An air cylinder's speed is set by throttling its exhaust, and this is the piece that does it. It works in a screwed-in housing. Measured inward from the block's side, the housing has a #6-40 thread from 2.2 mm outside to 2.5 mm inside, then a 4.1 mm bore to 8.5 mm. Beyond lies a 4.2 mm chamber, and at 13.4 mm a 2.4 mm orifice begins.

It must go from shut to fully open in three turns (1.9 mm), finely at first. A 2.5 x 1 mm O-ring seals it in the 4.1 mm bore. Pressure peaks at 25 bar, and the air may be damp. Nobody should be able to unscrew it under pressure, and it must hold its setting on a shaking machine. It is adjusted from outside with a hex key and may stand out 6 mm at most. 2,400 a year.

The safety demand settles the layout. I give the needle a 4.05 mm collar, wider than its 3.5 mm thread, so it can only enter the housing from the inner end. After three turns the collar's shoulder meets the end of the housing's thread and stops. At 25 bar the air pushes with only 33 N (13.2 mm² x 2.5 MPa), which the thread holds easily.

The O-ring sits in a groove in that collar. Squeezed by a fifth of its cord, it seals and its friction keeps the setting.

The point tapers at 10 degrees a side, from 3 mm down to 1.8 mm. The first turn opens about 0.8 mm², and by the third the tip has left the orifice.

Stainless 303 stands damp air and turns cleanly at this size. The 1/16 in socket is broached 2 mm deep. At 18.1 mm long, the needle stands 4.9 mm out of the block when fully open.

The part in build123d (millimetres):

```python
"""Needle. Its tip lies at z = 0, and its socket end, which faces out of the block, points up."""

from collections import namedtuple
from math import radians, tan
from build123d import *

IN = 25.4
Thread = namedtuple("Thread", "name d pitch drill")
UNF_6 = Thread("6-40", 3.51, IN / 40, 2.85)
POINT = tan(radians(31))  # height of a 118 degree drill point for each mm of radius
EDGE = 0.3
SOCKET_CHIP_ROOM = 0.4
FIT = 0.05  # play of a pilot, taken off the male part
ORIFICE_D = 2.4
CHAMBER_D = 4.2
CHAMBER_DEPTH = 12.9
HEX_T = 2.2
GLAND_THREAD_L, GLAND_BORE = 4.7, 4.1  # the needle's thread, and behind it the bore for its collar
NEEDLE_L, NEEDLE_KEY, NEEDLE_SOCKET = 18.1, IN / 16, 2
NEEDLE_TIP_D, NEEDLE_NECK_D, NEEDLE_TAPER, NEEDLE_TURNS = 1.8, 3, 10, 3  # taper in degrees a side; turns from shut to fully open
NEEDLE_RING, NEEDLE_GROOVE_W, NEEDLE_LAND, NEEDLE_RELIEF_D, NEEDLE_RELIEF_L = (2.5, 1), 1.3, 1, 2.7, 1
NEEDLE_SEAT_DEPTH = CHAMBER_DEPTH + (CHAMBER_D - ORIFICE_D) / 2 * POINT
NEEDLE_SHUT_DEPTH = NEEDLE_SEAT_DEPTH + (ORIFICE_D - NEEDLE_TIP_D) / 2 / tan(radians(NEEDLE_TAPER))
NEEDLE_SHOULDER = NEEDLE_SHUT_DEPTH - NEEDLE_TURNS * UNF_6.pitch - (GLAND_THREAD_L - HEX_T)  # above the tip; fully open, it meets the gland
NEEDLE_GROOVE_Z = NEEDLE_SHOULDER - NEEDLE_LAND - NEEDLE_GROOVE_W
UP, DOWN = (Align.CENTER, Align.CENTER, Align.MIN), (Align.CENTER, Align.CENTER, Align.MAX)


def bored(d, depth, mouth=0):
    """A flat-bottomed hole at the current places."""
    Cylinder(d / 2, depth, align=DOWN, mode=Mode.SUBTRACT)
    if mouth:
        Cone(d / 2, d / 2 + mouth, mouth, align=DOWN, mode=Mode.SUBTRACT)


def drilled(d, depth, mouth=0):
    """A hole that ends in the drill's point."""
    bored(d, depth, mouth)
    with Locations((0, 0, -depth)):
        Cone(0, d / 2, d / 2 * POINT, align=DOWN, mode=Mode.SUBTRACT)


def hexagon(across_flats):
    with BuildSketch() as sketch:
        RegularPolygon(across_flats / 2, 6, major_radius=False)
    return sketch.sketch


def socket_pilot(key):
    """The drill for a broached hexagon socket."""
    return round(key * 1.02 * 20 + 0.49) / 20


def outline(*points):
    """Half the section of a round piece, from (diameter, z) points."""
    with BuildSketch(Plane.XZ) as sketch:
        Polygon(*[(d / 2, z) for d, z in points], align=None)
    return sketch.sketch


def needle_point():
    """From the tip up to the collar."""
    taper, collar = (NEEDLE_NECK_D - NEEDLE_TIP_D) / 2 / tan(radians(NEEDLE_TAPER)), NEEDLE_GROOVE_Z - NEEDLE_LAND
    return [(NEEDLE_TIP_D, 0), (NEEDLE_NECK_D, taper), (NEEDLE_NECK_D, collar), (GLAND_BORE - FIT, collar)]


def needle_stem():
    """From the top down to the collar."""
    return [(UNF_6.d - 2 * EDGE, NEEDLE_L), (UNF_6.d, NEEDLE_L - EDGE), (UNF_6.d, NEEDLE_SHOULDER), (GLAND_BORE - FIT, NEEDLE_SHOULDER)]


with BuildPart() as needle:
    revolve(outline((0, 0), *needle_point(), *needle_stem()[::-1], (0, NEEDLE_L)), Axis.Z)
    for d, z, width in ((NEEDLE_RING[0], NEEDLE_GROOVE_Z, NEEDLE_GROOVE_W), (NEEDLE_RELIEF_D, NEEDLE_SHOULDER, NEEDLE_RELIEF_L)):
        with Locations((0, 0, z)):
            Cylinder(GLAND_BORE, width, align=UP, mode=Mode.SUBTRACT)
            Cylinder(d / 2, width, align=UP)
    with Locations((0, 0, NEEDLE_L)):
        drilled(socket_pilot(NEEDLE_KEY), NEEDLE_SOCKET + SOCKET_CHIP_ROOM)
    extrude(Pos(0, 0, NEEDLE_L) * hexagon(NEEDLE_KEY), -NEEDLE_SOCKET, mode=Mode.SUBTRACT)

result = needle.part
```
